Hung under the rear of a roller deck, this part holds the ends of ten rollers and the motor of a lead screw. From the deck's underside and centre line, the rollers' axes lie 4 mm down, in two banks of five at 43.5 mm pitch round ±145 mm; the middle one of each bank ends in an 11.1 mm hexagon that must not turn under 4.8 N m, the others in sprung 8 mm round axles, and all are dropped in from above before the deck goes on. The deck has M4 threads at ±80, ±123, ±167 and ±210 mm, and over each hexagon an M6 set screw in a recess 15 mm wide and 3 mm deep; the stepper motor (22 mm pilot, M3 holes 31 mm square) sits 28 mm down in the middle, an M8 × 1 switch 33 mm aside and 38 mm down, a tray lies 68 mm down, and a tote puts 250 N on one bank here; 150 a year.

Ten open notches and a motor face in one plane make a flat profile, so the bar is laser-cut from 10 mm aluminium 6061-T6 and then drilled.

It is 500 mm long and 24 mm high. The round axles drop into 8.2 mm notches, flared at the top to lead them in. The hexagons sit in V notches whose flanks match two of their sides, so a screw from above can wedge them without play. The V's foot stays 1 mm clear of the hexagon, so only the flanks bear.

Eight M4 screws pass up through the bar between the notches. With the tote on one bank, four of them carry about 250 / 4 = 63 N each. The wedging screw adds more: without friction, a hexagon with 6.4 mm sides needs 4.8 / 0.0064 = 750 N from above to stay in its V, and half of that hangs on each of the two M4 screws beside it. These carry about 63 + 375 = 440 N each, and an M4 screw of class 8.8 bears 5 kN. Under the deepest notch 13 mm of metal remain.

Only the middle reaches lower, to 51 mm below the deck, where the motor's lower screws and the switch need it. That leaves 17 mm above the tray. The switch screws into its own thread in the bar.

CAD program (CadQuery, mm):

```python
"""Motor bar."""

import math
import cadquery as cq

DECK_T = 12
DECK_Z = 410
DECK_UNDER = DECK_Z - DECK_T
ROLLERS = 5
ROLLER_PITCH = 43.5
BANK_X = 145
ROLLER_Z = 394
ROLLER_OFFSETS = [(k - (ROLLERS - 1) / 2) * ROLLER_PITCH for k in range(ROLLERS)]
ROLLER_AXLE_D, HEX_AF = 8, 11.1  # the motor roller has the trade's 7/16 inch hexagon
BAR_T = 10
BAR_X = 250
BAR_H = 24
BAR_HUMP_X = 44
BAR_HUMP_Z = 347
BAR_SCREWS_X = (-210, -167, -123, -80, 80, 123, 167, 210)
NOTCH_LEAD = 1.5
SLIDE_Z = 370
STEPPER_PITCH = 31
STEPPER_PILOT = 22
HOME_AT = (33, 360)
CLEAR = {3: 3.4, 4: 4.5, 5: 5.5, 6: 6.6, 8: 9}
SIDES = (1, -1)  # left, right


def grid_of(dx, dy, x=0, y=0):
    return [(x + i * dx / 2, y + j * dy / 2) for j in (-1, 1) for i in (-1, 1)]


BAR_HOME_TAP = 8
STEPPER_SCREWS = grid_of(STEPPER_PITCH, STEPPER_PITCH, 0, SLIDE_Z)


def back_plane(x=0, y=0):
    return cq.Workplane("XY", origin=(x, y, -BAR_T / 2))


def notched_bar():
    """As (x, height above the floor). The axles drop into flared notches; a hexagon seats on the two flanks of its notch."""
    half = [(BAR_HUMP_X, BAR_HUMP_Z), (BAR_HUMP_X + 20, DECK_UNDER - BAR_H), (BAR_X, DECK_UNDER - BAR_H), (BAR_X, DECK_UNDER)]
    corner, top, r = HEX_AF / math.sqrt(3), DECK_UNDER - ROLLER_Z, ROLLER_AXLE_D / 2 + 0.1
    flank = [(corner + z / math.sqrt(3), z) for z in (-HEX_AF / 2 - 1, top)]
    axles = [(s * BANK_X + x, DECK_UNDER) for s in SIDES for x in ROLLER_OFFSETS if x]
    bar = (
        back_plane()
        .polyline(half + [(-x, y) for x, y in half[::-1]])
        .close()
        .extrude(BAR_T)
        .edges("|Z")
        .fillet(3)
        .cut(back_plane().pushPoints(axles).slot2D(2 * top + ROLLER_AXLE_D, 2 * r, 90).extrude(BAR_T))
        .cut(back_plane().pushPoints(axles).polygon(4, 2 * (r + NOTCH_LEAD)).extrude(BAR_T))
    )
    for s in SIDES:
        notch = back_plane(s * BANK_X, ROLLER_Z).polyline(flank + [(-x, z) for x, z in flank[::-1]]).close().extrude(BAR_T)
        bar = bar.cut(notch)
    return bar


holes = [([(0, SLIDE_Z)], STEPPER_PILOT), (STEPPER_SCREWS, CLEAR[3]), ([HOME_AT], BAR_HOME_TAP)]

part = notched_bar()
for places, d in holes:
    part = part.cut(back_plane().pushPoints(places).circle(d / 2).extrude(BAR_T))

screws = (
    cq.Workplane("XZ", origin=(0, DECK_UNDER, 0))
    .pushPoints([(x, 0) for x in BAR_SCREWS_X])
    .circle(CLEAR[4] / 2)
    .extrude(BAR_H)
)

result = part.cut(screws)
```
